Work on a small mill's bed is pushed against a fixed edge and held there by a hand-set clamp. This part is that edge.

- The bed has ten 8 mm T-slots for DIN 508 nuts, 25 mm apart, over a width of 250 mm. The edge lies across them and can be slid along to suit the work.
- The slots take M5 T-nuts, whose thread begins 1 mm below the bed's surface.
- At its lowest, the head's suction block passes 21 mm above the bed.
- The work can be pushed against the edge with up to 50 N.
- Chips, alcohol spray and frequent handling.
- Two per machine, 400 a year.

Bright flat bar already has the straight, smooth edge that the work needs, so the part is sawn from 14 x 8 mm mild steel, countersunk and blackened against rust. Steel also takes the knocks of clamping better than aluminium.

At 176 mm it crosses six slots fully. Two M5 screws, 125 mm apart, drop into slots five pitches from each other; loosened, they let it slide along. Their heads are sunk flush, so nothing catches the work or a hand, and the 11.2 mm heads leave 1.4 mm of bar on each side. A 16 mm screw gets 7 mm of thread in the nut.

The 8 mm height leaves 13 mm under the suction block. Strength isn't an issue: 50 N midway between the screws gives 50 x 125 / 4 = 1,560 N mm, or 6 MPa in the bar.

The part in CadQuery (millimetres):

```python
"""Stop rail."""

import cadquery as cq

SIDES = (-1, 1)
CLEARANCE = {3: 3.4, 4: 4.5, 5: 5.5, 6: 6.6, 8: 9}
SUNK_HEAD = 2.24  # ISO 10642 head, in diameters
BED_PITCH = 25
STOP_L = 176
STOP_W = 14
STOP_H = 8
STOP_SCREW_Y = 2.5 * BED_PITCH

result = (
    cq.Workplane("XY")
    .box(STOP_W, STOP_L, STOP_H, centered=(True, True, False))
    .faces(">Z")
    .workplane(origin=(0, 0, STOP_H))
    .pushPoints([(0, s * STOP_SCREW_Y) for s in SIDES])
    .cskHole(CLEARANCE[5], SUNK_HEAD * 5, 90)
)
```
